This link joins the base joint of an underwater mechanical thumb to its middle joint, 28 mm further on; one hand has one, and 30 hands are built a year. At the base it turns through 60° on a 4 mm pin between cheeks 25.8 mm apart. Two wheels share that pin: a rope pulley, 3.6 mm wide and centred 6.2 mm to the right, which must drive the link through a lug 5 mm wide reaching 13.5 mm out, and a free idler, 5 mm wide, 6.2 mm to the left. Both guide rope at 7.5 mm radius, and the idler's two strands run on along the link. The pulley's own rope is tied on its right side, in a knot 3.6 mm thick and 4.5 mm long. At the far end the next link's cheeks and pulley leave room from 4.25 mm left to 8 mm right of the middle, on a 3 mm pin, and bend 0 to 60°. On each pin the link runs in two bushes, 5.5 mm outside at the base and 4.5 mm at the far end, whose flanges stand 0.75 mm out from its sides. A coupler 2 mm thick, 1.8 mm right of the middle, hangs on a 2.5 mm pin 5.8 mm behind that axis and 3.35 mm beyond it. The thumb's pad bears 20 N, about 52 mm past the middle joint.

The link has to carry 20 N × 52 mm = 1 N m from the middle joint while two ropes run through it. Powder-printed PA12 gives the inner duct and the pockets in one piece; bush and pin seats are then reamed.

The body is 24 mm wide, with barrels of 9.5 mm radius at both ends. Slots at the root take the two wheels, and the web of about 8 mm left between them props the 4 mm pin in its middle. The pulley's lug lies in a fitted pocket, so no screw or key is needed. A side slot 4.2 mm wide holds the rope's knot.

The idler's strands pass through a duct 3.2 mm wide, in line with the wheel.

At the far end a tongue of 10.6 mm leaves 0.75 mm of the room on the left and 0.9 mm on the right; the bushes' flanges fill all but 0.15 mm of that. It has seats for two bushes and a 2.6 mm slot for the coupler. The shoulders beside the tongue are cut to the sweep of the next link and stop it at either end of its 60°.

CAD program (build123d, mm):

```python
"""Thumb first link."""

from math import acos, atan2, cos, hypot, radians, sin
from build123d import *

ADD = Mode.ADD
CUT = Mode.SUBTRACT
X = Vector(1, 0, 0)
Z = Vector(0, 0, 1)
HALF_W = 12
JOINT_R = 9.5
BACKS = (13, 12, 11)  # from the axis to the back, at the three joints
BACK_BEVEL, LINK_EDGE = 4, 1
CAP_X, CAP_Z = (-HALF_W, -2), (26, 37)  # the cap over the rope duct of a finger's link; the thumb's has none
CHEEK, SIDE_GAP, SWING_GAP = 4, 0.9, 0.4
BUSH_D = 4.5
COUPLER_X = 1.8
COUPLER_SLOT = 2.6
COUPLER_SEAT = 2.45
ROPE_X = 6.2
KNOT_WAY = 4.2
PULLEY_R, PULLEY_W, IDLER_W = 7.5, 3.6, 5
LUG_TURN = 30
LUG_W = 5
LUG_R = 13.5
ANCHOR_R, FORK = PULLEY_R + 0.2, HALF_W - CHEEK
TONGUE = (-ROPE_X + PULLEY_W / 2 + SIDE_GAP, FORK - SIDE_GAP)
FINGER = dict(
    links=(42, 29, 24),
    base=(-10, 100), middle=120,  # travel of knuckle and middle joint
    cranks=((5.2, 45), (6.7, 40)),  # radius and angle of the coupler's pins, which give the end joint 80 degrees
    bow=((1.9, 3), (5.7, 3.9), (26.5, -1.2)),  # the coupler's way round the joint pins
    pins_from=1,
)
THUMB = dict(
    links=(28, 28, 37),
    base=(-107, -47), middle=60,
    cranks=((6.7, 60), (5.2, 52)), bow=((5, 0), (24.5, -1.8)),
    pins_from=-1,
)
WHEEL_BORE = 4.05
LEVER_BUSH_D = 5.5


def polygon(points, radius=0):
    face = Face(Wire.make_polygon([(*p, 0) for p in points]))
    return face.fillet_2d(radius, face.vertices()) if radius else face


def oblong(u0, u1, v0, v1, radius=0):
    return polygon([(u0, v0), (u1, v0), (u1, v1), (u0, v1)], radius)


def belt(*circles):
    """The outline of a belt round circles (u, v, radius), which are listed anticlockwise."""
    runs = []
    for (u, v, r), (s, t, q) in zip(circles, circles[1:] + circles[:1]):
        out = atan2(t - v, s - u) - acos((r - q) / hypot(s - u, t - v))
        runs.append((out, Vector(u + r * cos(out), v + r * sin(out)), Vector(s + q * cos(out), t + q * sin(out))))
    edges = []
    for (u, v, r), (before, _, start), (out, leave, arrive) in zip(circles, runs[-1:] + runs[:-1], runs):
        half = before + (out - before) % radians(360) / 2
        edges += [Edge.make_three_point_arc(start, (u + r * cos(half), v + r * sin(half)), leave), Edge.make_line(leave, arrive)]
    return Face(Wire(edges))


def turned(point, angle):
    a = radians(angle)
    return point[0] * cos(a) - point[1] * sin(a), point[0] * sin(a) + point[1] * cos(a)


def along_x(face, x0, x1, mode=ADD):
    """Extrudes a sketch in y, z."""
    extrude(Plane.YZ.offset(x0) * face, x1 - x0, X, mode=mode)


def along_z(face, z0, z1, mode=ADD):
    extrude(Plane.XY.offset(z0) * face, z1 - z0, Z, mode=mode)


def block(x0, x1, y0, y1, z0, z1, mode=ADD):
    along_z(oblong(x0, x1, y0, y1), z0, z1, mode)


def boss(start, way, d, length, mode=ADD):
    add(Solid.make_cylinder(d / 2, length, Plane(start, z_dir=way)), mode=mode)


def hole(start, way, d, depth, lead=0):
    boss(start, way, d, depth, CUT)
    if lead:
        add(Solid.make_cone(d / 2 + lead, d / 2, lead, Plane(start, z_dir=way)), mode=CUT)


def pin_hole(y, z, d, x0, x1, lead=0.3):
    """A hole along x with a lead-in at both ends."""
    hole((x0, y, z), X, d, x1 - x0, lead)
    hole((x1, y, z), -X, d, lead, lead)


def swing_room(radius, first, last, at=(0, 0), gap=0):
    """What a link sweeps from its back shoulder at the first angle to its front face at the last, in y, z."""
    points = [(0, 0), turned((45, 0), first), turned((45, 45), first), turned((0, 64), (first + last) / 2), turned((-radius - gap, 45), last), turned((-radius - gap, 0), last)]
    return polygon([(at[0] + y, at[1] + z) for y, z in points])


def mirrored(right):
    """The outline whose right half is given."""
    return polygon(right + [(-u, v) for u, v in right[::-1]])


def bevels(back0, back1, length):
    """Bevels the two long edges of a link's back."""
    for side in (-1, 1):
        x = side * HALF_W
        ends = [polygon([(x - side * (BACK_BEVEL + 1), back + 1), (x + side, back + 1), (x + side, back - BACK_BEVEL - 1)]) for back in (back0, back1)]
        loft([ends[0], Plane.XY.offset(length) * ends[1]], ruled=True, mode=CUT)


def lug_pocket(x, radius=PULLEY_R):
    """The pocket that takes a pulley's lug; its mouth clears the lug's fillets."""
    half = LUG_W / 2 + 0.1
    right = [(half + 1.5, 0), (half + 1.5, radius + 0.6), (half, radius + 2.1), (half, LUG_R + 0.3)]
    along_x(mirrored(right).rotate(Axis.Z, -LUG_TURN), x - PULLEY_W / 2 - 0.15, x + PULLEY_W / 2 + 0.15, CUT)


def link_skin(length, backs, radii):
    """A bevelled bar between two barrels."""
    with BuildPart() as part:
        along_x(polygon([(-radii[0], 0), (backs[0], 0), (backs[1], length), (-radii[1], length)]), -HALF_W, HALF_W)
        chamfer([e for e in part.faces().sort_by(Axis.Y)[0].edges() if abs(e.center().X) > 1], LINK_EDGE)
        bevels(*backs, length)
        for z, r in zip((0, length), radii):
            end = [(HALF_W - LINK_EDGE, z + r), (HALF_W, z + r - LINK_EDGE), (HALF_W, z)]
            revolve(Plane.XZ * polygon(end + [(-x, v) for x, v in end[::-1]]), Axis((0, 0, z), X))
    return part.part


def anchor(link=0):
    """y, z of a pulley's anchor hole about its pin, with the link at this angle."""
    return turned((0, ANCHOR_R), link - LUG_TURN)


def cap_room(gap):
    """The window through which the ropes are threaded into the duct of a finger's link; it is not cut in the thumb's."""
    return Solid.make_box(CAP_X[1] - CAP_X[0] + 2 * gap, 5, CAP_Z[1] - CAP_Z[0] + 2 * gap, Plane((CAP_X[0] - gap, PULLEY_R + 1.2, CAP_Z[0] - gap)))


digit = THUMB

length, (r, a), edge = digit["links"][0], digit["cranks"][0], JOINT_R + 1
with BuildPart() as part:
    add(link_skin(length, BACKS[:2], (JOINT_R, JOINT_R)))
    for x0, x1 in ((-HALF_W, TONGUE[0]), (TONGUE[1], HALF_W)):
        boss((x0, 0, length), X, 2 * (JOINT_R + SWING_GAP), x1 - x0, CUT)
        along_x(swing_room(JOINT_R, 0, digit["middle"], (0, length)), x0, x1, CUT)
    for x, width in ((ROPE_X, PULLEY_W), (-ROPE_X, IDLER_W)):
        along_x(polygon([(-edge, -edge), (edge, -edge), (edge, 0), (0, 0), (0, PULLEY_R + 1), (-edge, edge - 0.2)]), x - width / 2 - 0.15, x + width / 2 + 0.15, CUT)
        boss((x - width / 2 - 0.15, 0, 0), X, 2 * (PULLEY_R + 1.2), width + 0.3, CUT)
    lug_pocket(ROPE_X)
    block(-ROPE_X - 1.6, -ROPE_X + 1.6, -PULLEY_R - 0.7, PULLEY_R + 0.7, 0, length, CUT)  # duct of the middle joint's ropes
    block(COUPLER_X - COUPLER_SLOT / 2, COUPLER_X + COUPLER_SLOT / 2, -JOINT_R - 1, JOINT_R + 0.3, length - 14, length + JOINT_R + 1, CUT)
    hole((-HALF_W, 0, 0), X, WHEEL_BORE, 2 * HALF_W)  # the web props the pin between idler and pulley
    for side in (-1, 1):
        hole((side * HALF_W, 0, 0), X * -side, LEVER_BUSH_D, HALF_W - ROPE_X, 0.3)
    along_x(belt(*((*anchor(way * 10), KNOT_WAY / 2) for way in (-1, 1))), ROPE_X, HALF_W, CUT)
    pin_hole(0, length, BUSH_D, *TONGUE)
    y, z = turned((0, r), -a)
    pin_hole(y, length + z, COUPLER_SEAT, *TONGUE, 0.2)
    if digit is FINGER:
        add(cap_room(0.1), mode=CUT)
        block(-ROPE_X - 1.6, -ROPE_X + 1.6, 0, JOINT_R, *CAP_Z, CUT)

result = part.part
```
